- The rising post of a jack stand, with the saddle that holds the axle.
- Datum: inner face of the collar's front wall, and the collar's rim, 230 mm above the floor.
- Collar: 25.4 mm between cheeks, 74 deep; rear guides 26.8 behind the datum face.
- Latch: 24 wide, nose 4 thick, tip radius 1.2. It reaches 20 mm behind the datum face and bears upward 23 below the rim.
- Safety pin: flat top 9.7 below the rim, upright rear face 31.6 behind the datum, a wedge 12.5 x 15.5.
- Tabs, 3.8 wide, reach 2.8 in from each cheek, 12.4 behind the datum and 24.6 below the rim. They must keep the post in.
- Closed, it rests on the 3.4 mm front wall and on a flat that starts 30.8 behind the datum.
- Axles up to 50 wide; steps up to 20; at most 290 high when lowered, at least 350 under the axle when raised.
- Load: 19.6 kN centred, or 9.8 kN on the saddle's edge.
- 60,000 a year.

Teeth, stops and saddle in one casting save milling and welding. I choose ductile iron, grade 600-3, because it yields at about 370 MPa and bends before it breaks. It is sand cast on its side, parted in the middle plane, with 1 degree of draft, then painted.

The shank is 24 x 25.5 mm, which leaves 1.3 to 1.4 mm of play for rough faces. Teeth 6 mm deep at a 15.5 mm pitch have undersides that are level from front to rear; each offers 86 mm², for 228 MPa on average. But the draft lets them rise 0.2 mm from the middle to each side, so the load first stands on the middle, which yields locally until it has bedded in. The lowest gap is 4.5 mm longer, so that the latch can swing in and out there.

A recess in each side leaves a 16 mm web and ends in a ledge 29.8 mm above the foot, which the tabs catch.

The shoulders reach 21.5 mm each way, onto both closed seats. The saddle steps down to a trough between horns 60 mm apart. Half the load on the rear horn gives 283 MPa at a tooth root. The full load there would fold the post.

The part in CadQuery (millimetres):

```python
"""Post. The recess in each side runs from the saddle down to a ledge, which the collar's tabs catch.

The origin is the middle of the post's foot, 204 below the collar's rim when closed; Y points to the rear, Z up.
"""

import cadquery as cq
from math import cos, radians, sin, tan

SHEET = 3.42  # 10 gauge: shells and collar
COLLAR_Z = 156
GAP = 25.4  # between the cheeks
COLLAR_R = 3.5
PIVOT_H = 30
TAB_L = 7
TAB_ROOT_H = 54.5
TAB_BEND = 35  # both cheeks' tabs are punched inward once the post is in
POST_W, POST_D = 24, 25.5
SHOULDER_H = 204  # length inside the base
SHOULDER_Y = 21.5
PITCH, TOOTH_DEPTH, TOOTH_ROOT, TOOTH_LAND, TIP_R = 15.5, 6, 4.5, 2, 1
TOP_TOOTH_H = 194
STEPS_DOWN, STEPS_UP = 5, 4  # settings below and above the one that POST_Z is worked out for; the stand is 262 to 401 high
OVERRUN = 6  # past the top setting: the pawl can drop in, but no further gap comes up to the locking pin
WEB, SADDLE_WEB = 16, 8
RECESS_FRONT, RECESS_REAR = -7.8, 2.5
DRAFT, POCKET_DRAFT = 1, 3
FRONT_R, RACK_R, SADDLE_R = 2.2, 0.7, 1.5  # on the edges; under load the front ones seat in the collar's corners as the face meets the wall
SADDLE = [(SHOULDER_Y, 0, 1.8), (SHOULDER_Y + 0.5, 2.5, 1), (34, 7, 19), (36, 29, 2.4), (30.8, 29, 2),
          (30, 23.5, 1.5), (17.5, 23.5, 2.5), (14.5, 19.5, 2), (5.5, 19.5, 2.5), (3, 15.5, 3)]
POCKET = [(27.7, 10.5, 10), (30.8, 19.2, 2.7), (22, 19.2, 8), (7, 11, 15)]  # rim of 4
NOSE_R = 1.2
NOSE_H = 21
UNLATCH = 4.5
PIVOT_Z = COLLAR_Z + PIVOT_H
SEAT_Z = PIVOT_Z + NOSE_H  # where a tooth stands on the pawl
POST_Z = SEAT_Z + (STEPS_DOWN + 1) * PITCH - TOP_TOOTH_H
ROOT_Y = POST_D / 2 - TOOTH_DEPTH
TROUGH_H = SHOULDER_H + SADDLE[-1][1]
HORN_Y = (SADDLE[3][0] + SADDLE[4][0]) / 2
HIGHEST = STEPS_UP * PITCH + OVERRUN
BEND = radians(TAB_BEND)
TAB_STRAIGHT = TAB_L - BEND * (COLLAR_R + SHEET / 2)
TAB_TIP = cq.Vector(GAP / 2 - COLLAR_R + COLLAR_R * cos(BEND) - TAB_STRAIGHT * sin(BEND), 0,
                    TAB_ROOT_H - COLLAR_R * sin(BEND) - TAB_STRAIGHT * cos(BEND))
LEDGE_H = COLLAR_Z + TAB_TIP.z - (POST_W / 2 - TAB_TIP.x) * tan(BEND) - HIGHEST - POST_Z - 0.05


def outline(path, corners, inset=0):
    """The closed wire through a list of rounded corners (counterclockwise), moved inwards by the inset."""
    for i, (_, _, radius) in enumerate(corners):
        before, corner, after = (cq.Vector(*corners[j % len(corners)][:2]) for j in (i - 1, i, i + 1))
        a, b = (corner - before).normalized(), (after - corner).normalized()
        turn, half = a.cross(b).z, a.getAngle(b) / 2
        corner = corner + (b - a) * (inset / turn)
        if radius:
            radius -= inset if turn > 0 else -inset
        start, end = corner - a * (radius * tan(half)), corner + b * (radius * tan(half))
        path = path.lineTo(start.x, start.y) if i else path.moveTo(start.x, start.y)
        if radius:
            middle = corner + (b - a).normalized() * (radius / cos(half) - radius)
            path = path.threePointArc((middle.x, middle.y), (end.x, end.y))
    return path.close()


def side_outline(x, corners, inset=0):
    """An outline seen from the side, at a distance x from the mould's parting."""
    return outline(cq.Workplane("YZ", origin=(x, 0, 0)), corners, inset).val()


def drafted(corners, x0, x1, angle):
    """An outline carried from x0 to x1, narrowing by the draft on all its walls."""
    inset = abs(x1 - x0) * tan(radians(angle))
    return cq.Workplane(obj=cq.Solid.makeLoft([side_outline(x0, corners), side_outline(x1, corners, inset)], True))


def rings_floor(edge):
    """Whether an edge of the hollow runs round its floor, and not across it where the web changes slope."""
    box = edge.BoundingBox()
    across = box.zlen < 0.01 and LEDGE_H + 10 < edge.Center().z < SHOULDER_H + 8
    return box.xmax < POST_W / 2 - 1 and not across


rack = []
for k in reversed(range(STEPS_DOWN + STEPS_UP + 2)):
    under = TOP_TOOTH_H - k * PITCH
    ramp = under - (0 if rack else UNLATCH)  # the lowest gap is longer, so that the pawl drops right in at the top of the stroke
    rack += [(POST_D / 2, ramp - PITCH + TOOTH_LAND, 2.5), (ROOT_Y, ramp - TOOTH_ROOT, 2.5), (ROOT_Y, under, NOSE_R), (POST_D / 2, under, TIP_R)]
shank = [(-POST_D / 2, 0, 0), (POST_D / 2, 0, 1.5), *rack, (POST_D / 2, SHOULDER_H + 5, 0), (-POST_D / 2, SHOULDER_H + 5, 0)]
saddle, pocket = ([(side * y, SHOULDER_H + h, r) for side in (1, -1) for y, h, r in half[::side]] for half in (SADDLE, POCKET))
recess = [(RECESS_FRONT, LEDGE_H, 0), (RECESS_REAR, LEDGE_H, 0), (RECESS_REAR, SHOULDER_H + 1.2, 8), *pocket, (RECESS_FRONT, SHOULDER_H + 3.5, 5)]
web = [(0, 0, 0), (WEB / 2, 0, 0), (WEB / 2, SHOULDER_H - 10, 20), (SADDLE_WEB / 2, SHOULDER_H + 4, 10), (SADDLE_WEB / 2, TROUGH_H + 10, 0), (0, TROUGH_H + 10, 0)]

post = (
    drafted(shank, 0, POST_W / 2, DRAFT)
    .faces(">X").edges("<Y").fillet(FRONT_R)
    .faces(">X").edges(">Y").fillet(RACK_R)
)
head = drafted(saddle, 0, POST_W / 2, DRAFT).faces(">X").edges().fillet(SADDLE_R)

# Recess: shallow along the rack, deeper in the saddle
hollow = (
    drafted(recess, POST_W / 2, SADDLE_WEB / 4, POCKET_DRAFT)
    .cut(outline(cq.Workplane("XZ"), web).extrude(HORN_Y, both=True))
    .edges().filter(rings_floor).fillet(2)
)

# Gusset under the middle of the trough
(x0, width0, low0), (x1, width1, low1) = (SADDLE_WEB / 2, 5, -1), (POST_W / 2 - 0.5, 3.5, 11)
flank_outline = side_outline(x0, [(-width0, SHOULDER_H + low0, 0), (width0 / 2, SHOULDER_H + low0, 1),
                                  (width0 / 2, SHOULDER_H + 20, 0), (-width0, SHOULDER_H + 20, 0)])
slope = cq.Vector(x1 - x0, (width1 - width0) / 2, low1 - low0)
flank = cq.Workplane(obj=cq.Solid.extrudeLinear(flank_outline, [], slope))
gusset = (
    cq.Workplane("YZ")
    .moveTo(0, SHOULDER_H).rect(1.5 * width0, 2 * 14).extrude(POST_W / 2)
    .intersect(flank)
    .intersect(flank.mirror("XZ"))
)

result = post.union(head).cut(hollow).union(gusset).mirror("YZ", union=True)
```
